Please design a cover for the screws in a robot arm's two hubs. It keeps coolant and chips off them and carries no load, but a fitter must be able to take it off from outside to check the screws, without marking the painted casting.

Each hub is cast aluminium, with a bore 80 mm across and 4 deep. At its bottom is a ledge 1 mm wide, open inside to 78 mm. Take that ledge as the datum. Nine screw heads stand on a 60 mm circle, below the datum, and come no closer to it than 0.5. In the middle, a flat hard steel plate lies 10.5 below it in one hub and 9 in the other. Outside the bore the way is clear. One cap must suit both hubs, so 800 are needed a year.

A press fit needs no screws of its own and closes the gap all round, so the cap is a plain disc of 80.08 mm in the 80 mm bore. It is 4 mm thick and ends flush with the hub. The underside is flat, because the screw heads leave only 0.5 mm.

To get it out again there is an M5 thread through the middle. A long screw turned in there pushes on the steel plate below and lifts the cap straight up, with no lever on the paint. Four millimetres is short for an M5 thread in aluminium, so a 44 mm boss adds 2 mm outside, with a sloped edge that sheds coolant. A short set screw plugs the thread in service.

I turn it from a sawn slice of 6061-T6. It expands with the casting, so the press fit holds when the arm warms up.

The model, in build123d:

```python
"""Hub cap."""

import math
from collections import namedtuple
from build123d import *

Holes = namedtuple("Holes", "on at m depth kind sink pitch")
PITCH = {3: 0.5, 4: 0.7, 5: 0.8, 6: 1, 8: 1.25, 10: 1.5}
CLEARANCE = {3: 3.4, 4: 4.5, 5: 5.5, 6: 6.6, 8: 9, 10: 11, 16: 18}
COUNTERBORE = {3: 6, 4: 7.5, 5: 9.5, 6: 11, 8: 14, 10: 17, 16: 30}
RUN_OUT = 3  # pitches drilled beyond a blind thread


def top(z, x=0, y=0):
    return Plane((x, y, z), (1, 0, 0), (0, 0, 1))


def tapped_through(on, at, m, depth):
    return Holes(on, at, m, depth, "through", 0, PITCH[m])


CAP_D, CAP_T, CAP_BOSS_D, CAP_BOSS, CAP_PRESS = 80, 4, 44, 2, 0.08  # a cap over each hub's screws
CAP_JACK = tapped_through(top(CAP_T + CAP_BOSS), [(0, 0)], 5, CAP_T + CAP_BOSS)  # a long screw in place of its set screw lifts the cap


def rounded(points):
    """For each corner (u, v), (u, v, radius) or (u, v, -chamfer), the points that take its place."""
    tips = [Vector(p[0], p[1]) for p in points]
    runs = []
    for k, tip in enumerate(tips):
        size = points[k][2] if len(points[k]) > 2 else 0
        a, b = (tips[k - 1] - tip).normalized(), (tips[(k + 1) % len(tips)] - tip).normalized()
        half = math.acos(max(-1, min(1, a.dot(b)))) / 2
        if size > 0:
            leg, middle = size / math.tan(half), (a + b).normalized() * (size / math.sin(half) - size)
            runs.append((tip + a * leg, tip + middle, tip + b * leg))
        elif size:
            runs += [(tip - a * size,), (tip - b * size,)]
        elif half < math.pi / 2 - 1e-6:
            runs.append((tip,))
    return runs


def outline(points):
    runs, edges = rounded(points), []
    for run, following in zip(runs, runs[1:] + runs[:1]):
        if len(run) == 3:
            edges.append(Edge.make_three_point_arc(*run))
        if (following[0] - run[-1]).length > 1e-6:
            edges.append(Edge.make_line(run[-1], following[0]))
    face = Face(Wire(edges))
    return face if face.normal_at().Z > 0 else -face


def spun(profile, on=Plane.XY, mode=Mode.ADD):
    """Revolves corners (r, z) or (r, z, radius) about the plane's normal."""
    return revolve(on.location * Plane.XZ.location * outline(profile), Axis(on.origin, on.z_dir), mode=mode)


def pin(profile):
    return Solid.revolve(Plane.XZ * outline(profile), 360, Axis.Z)


def spots(holes, lift=0):
    """Where the heads of a pattern's screws bear."""
    return [holes.on.location * Pos(u, v, lift - holes.sink) for u, v in holes.at]


def drill(*patterns, above=0):
    for holes in patterns:
        r = (CLEARANCE[holes.m] if holes.kind == "clear" else holes.m) / 2
        side = [(r, above), (r, -holes.depth)]
        if holes.sink:
            side[:1] = [(COUNTERBORE[holes.m] / 2, above), (COUNTERBORE[holes.m] / 2, -holes.sink), (r, -holes.sink)]
        end = holes.depth
        if holes.kind == "blind":
            core, end = (holes.m - holes.pitch) / 2, end + RUN_OUT * holes.pitch
            side += [(core, -holes.depth), (core, -end)]
            end += core * math.tan(math.radians(20))
        tool = pin([(0, above), *side, (0, -end)])
        add([place * tool for place in spots(holes, holes.sink)], mode=Mode.SUBTRACT)


HUB_CAP = [(0, 0), ((CAP_D + CAP_PRESS) / 2, 0, -0.5), ((CAP_D + CAP_PRESS) / 2, CAP_T), (CAP_BOSS_D / 2 + CAP_BOSS, CAP_T), (CAP_BOSS_D / 2, CAP_T + CAP_BOSS), (0, CAP_T + CAP_BOSS)]

with BuildPart() as part:
    spun(HUB_CAP)
    drill(CAP_JACK)

result = part.part
```
